A foam filter mat, 410 mm wide and 6 mm thick, stands against the inside of a UPS cabinet's rear cover, and this ledge carries its lower edge so that it cannot sink and uncover the exhaust slots, which begin 13 mm above that edge. The load is only the mat's weight with its dust, as the outgoing air presses the mat onto the cover. Rails hold the mat's upright edges and lap them by 12 mm each, which leaves 386 mm between their lips, and the cover's own folded edge lies 26 mm below the mat; 800 ledges are needed a year.

With so little to carry, the ledge is a simple angle of 0.8 mm DC01, laser-cut, folded once and coated with the cover. Its shelf stands out 6 mm, the full thickness of the mat, so it supports almost the whole lower edge. It needs no upturned rim, because the air keeps the mat against the cover.

The 13 mm foot points down, away from the mat. There it can be spot-welded in the open, and the mat lies flat on the cover; a foot turned upward would hold the mat's lower edge 0.8 mm off and let dust past. It also stays clear of the cover's folded edge, 26 mm down. The ledge is 384 mm long, 1 mm short of each rail's lip, so a small error in welding does not make them clash.

The part in CadQuery (millimetres):

```python
"""Exhaust ledge, drawn lying on its foot: x points down the cover, z into the cabinet.
Origin: the middle of the mat's lower edge, on the cover's inner face."""

import cadquery as cq

SEAM = 1
MAT_T = 6
MAT_RAIL_T, MAT_RAIL_FOOT, MAT_RAIL_LIP = 0.8, 13, 12
EXHAUST_MAT = 410

mat_wide = EXHAUST_MAT
length = mat_wide - 2 * (MAT_RAIL_LIP + SEAM)
outer = 2 * MAT_RAIL_T  # outer radius of the bend

ledge = (
    cq.Workplane("XZ")
    .moveTo(MAT_RAIL_FOOT, 0)
    .lineTo(outer, 0)
    .tangentArcPoint((0, outer), relative=False)
    .lineTo(0, MAT_T)
    .lineTo(MAT_RAIL_T, MAT_T)
    .lineTo(MAT_RAIL_T, outer)
    .tangentArcPoint((outer, MAT_RAIL_T), relative=False)
    .lineTo(MAT_RAIL_FOOT, MAT_RAIL_T)
    .close()
    .extrude(length / 2, both=True)
)

result = ledge
```
